Two ball-screw drives and their boards sit behind the left calf of an exoskeleton. Enclose them from the rear.

From the knee axis (x rearward, z up, y inward from mid-calf): the drives' bed has side faces at y ±77 and a shelf at z −304 to −288 reaching x 164. On the outer side its arm leaves ahead of x 106. The nuts' carriages reach back to x 152, and cables lie behind them to x 170. Two push rods at y ±50 leave downward, ahead of x 125.

A fixed hood overlaps from above, 161.2 mm wide inside. Its lower edge is at z −329, where its rear wall's inside is at x 179.6. As the shank is set, your part moves 110 mm up into it or 40 mm down. One 6.7 mm loom enters from above near (170, 45); one 2.8 mm lead leaves below. Only knocks load it. Twelve a year.

Since the box must slide inside the hood, the hood sets its outside: 160 mm wide, 0.6 mm clear on each side, and x 179 at the hood's edge. Towards the bottom the rear wall tapers in to x 174, so the gap grows as the shank is shortened.

Twelve handed shells a year don't pay for a mould, so it is printed in PA12 powder with 2.4 mm walls and painted.

- Above z −329 the box steps in to a neck at x 162. The loom drops behind the neck and enters through the step.
- Both cable ports are thickened to 3 mm for snap-in grommets. Each has a slit to its edge, so a finished cable goes in sideways.
- The floor is open ahead of x 128 for the push rods, and the outer wall is cut back to x 106.5 for the arm.
- Four countersunk M3 screws enter the shelf's sides. Their heads lie flush, because the hood passes over them.

The model, in FreeCAD:

```python
"""Calf box left."""

import math
import FreeCAD as App
import Part
from FreeCAD import Vector

UP = Vector(0, 0, 1)
DOWN = Vector(0, 0, -1)
BOTH = (-1, 1)
LEAD_IN = 0.5
SKIN = 2.4

CLEARANCE = 3.4
HEAD = 6.72
GROMMET_SEAT = 12
GROMMET_WALL, GROMMET_LIP, GROMMET_GROOVE = 3, 14, (14.4, 2.5)  # its lip snaps behind a wall so thick; in a thicker one, into a groove

BED_FRONT = 68
BED_BOTTOM = -414.5
BED_HALF = 77
SHELF_UNDER = -304
SHELF_TOP = -288
HOOD_HALF = 83
HOOD_FRONT = 55
HOOD_REAR = 182
HOOD_RIM = -329
CALF_BOTTOM = -448
CALF_STEP, NECK_REAR = 3, 162  # the box is so much smaller than the hood, into which it slides as the shank is shortened
CALF_BOX_GRIP = HOOD_HALF - CALF_STEP - BED_HALF
CALF_BOX_SCREWS = [(Vector(x, (HOOD_HALF - CALF_STEP) * i, -296), Vector(0, i, 0)) for i in BOTH for x in (125, 143)]
NECK_PORT = (Vector(170, 45, HOOD_RIM), UP)
HEEL_PORT = (Vector(140, -20, CALF_BOTTOM), DOWN)


def block(x0, x1, y0, y1, z0, z1):
    return Part.makeBox(x1 - x0, y1 - y0, z1 - z0, Vector(x0, y0, z0))


def shaft(d, z0, z1, place):
    """A cylinder from z0 to z1 along the way of a place (point, way)."""
    point, way = place
    return Part.makeCylinder(d / 2, z1 - z0, point + way * z0, way)


def calf_section(inset, rear, z):
    half, front = HOOD_HALF - inset, HOOD_FRONT + inset
    points = [
        Vector(front, -half, z),
        Vector(rear - inset, -half, z),
        Vector(rear - inset, half, z),
        Vector(front, half, z),
    ]
    radii = [11 - inset, 20 - inset, 20 - inset, 11 - inset]
    stops = []
    for k, (point, radius) in enumerate(zip(points, radii)):
        back = (points[k - 1] - point).normalize() * radius
        on = (points[(k + 1) % 4] - point).normalize() * radius
        stops.append((point + back, point + (back + on) * (1 - math.sqrt(0.5)), point + on))
    edges = []
    for stop, following in zip(stops, stops[1:] + stops[:1]):
        edges.append(Part.Arc(*stop).toShape())
        edges.append(Part.LineSegment(stop[2], following[0]).toShape())
    return Part.Wire(edges)


def calf_skin(inset):
    rim = HOOD_RIM - inset
    calf = Part.makeLoft([
        calf_section(CALF_STEP + inset, 177, CALF_BOTTOM + inset),
        calf_section(CALF_STEP + inset, HOOD_REAR, rim),
    ], True, True)
    neck = Part.Face(calf_section(CALF_STEP + inset, NECK_REAR + CALF_STEP, rim)).extrude(Vector(0, 0, SHELF_TOP - rim))
    return calf.fuse(neck).removeSplitter()


def make_calf_box():
    box = calf_skin(0).cut(calf_skin(SKIN))
    pads = [shaft(GROMMET_LIP + 2, -GROMMET_WALL, -1, port) for port in (NECK_PORT, HEEL_PORT)]
    pads += [shaft(9, -CALF_BOX_GRIP, -1, seat) for seat in CALF_BOX_SCREWS]
    box = box.multiFuse(pads).removeSplitter()

    foot = block(40, 98, -90, 90, -470, BED_BOTTOM - 4)
    foot = foot.makeFillet(6, [e for e in foot.Edges if e.BoundBox.YLength > 179 and e.Length < 181])
    neck, heel = NECK_PORT[0], HEEL_PORT[0]
    cuts = [
        block(40, BED_FRONT + 0.3, -90, 90, -460, SHELF_TOP),
        block(148, HOOD_REAR, -90, 90, SHELF_UNDER - 0.3, SHELF_TOP),  # the shelf closes the neck
        foot,
        block(40, 128, -BED_HALF - 0.6, BED_HALF + 0.6, -460, -430),  # the push rods pass here
        block(40, 106.5, -90, -70, BED_BOTTOM - 6, SHELF_TOP),
        block(120, heel.x, heel.y - 2, heel.y + 2, -460, -430),
        block(neck.x - 15, neck.x, neck.y - 3.5, neck.y + 3.5, neck.z - 6, neck.z + 30),
    ]

    # Bores with a lead-in, and the groove for the grommet's lip
    for point, way in (NECK_PORT, HEEL_PORT):
        d, depth = GROMMET_GROOVE
        r = GROMMET_SEAT / 2
        cuts.append(shaft(GROMMET_SEAT, -GROMMET_WALL, 0, (point, way)))
        cuts.append(Part.makeCone(r, r + LEAD_IN, LEAD_IN, point - way * LEAD_IN, way))
        cuts.append(shaft(d, -GROMMET_WALL - depth, -GROMMET_WALL, (point, way)))

    # Countersunk clearance holes
    for point, way in CALF_BOX_SCREWS:
        r, head = CLEARANCE / 2, HEAD / 2
        cuts.append(shaft(CLEARANCE, -CALF_BOX_GRIP, 0, (point, way)))
        cuts.append(Part.makeCone(r, head, head - r, point - way * (head - r), way))

    for tool in cuts:
        box = box.cut(tool)
    return box.removeSplitter()


result = make_calf_box()
Part.show(result)
```
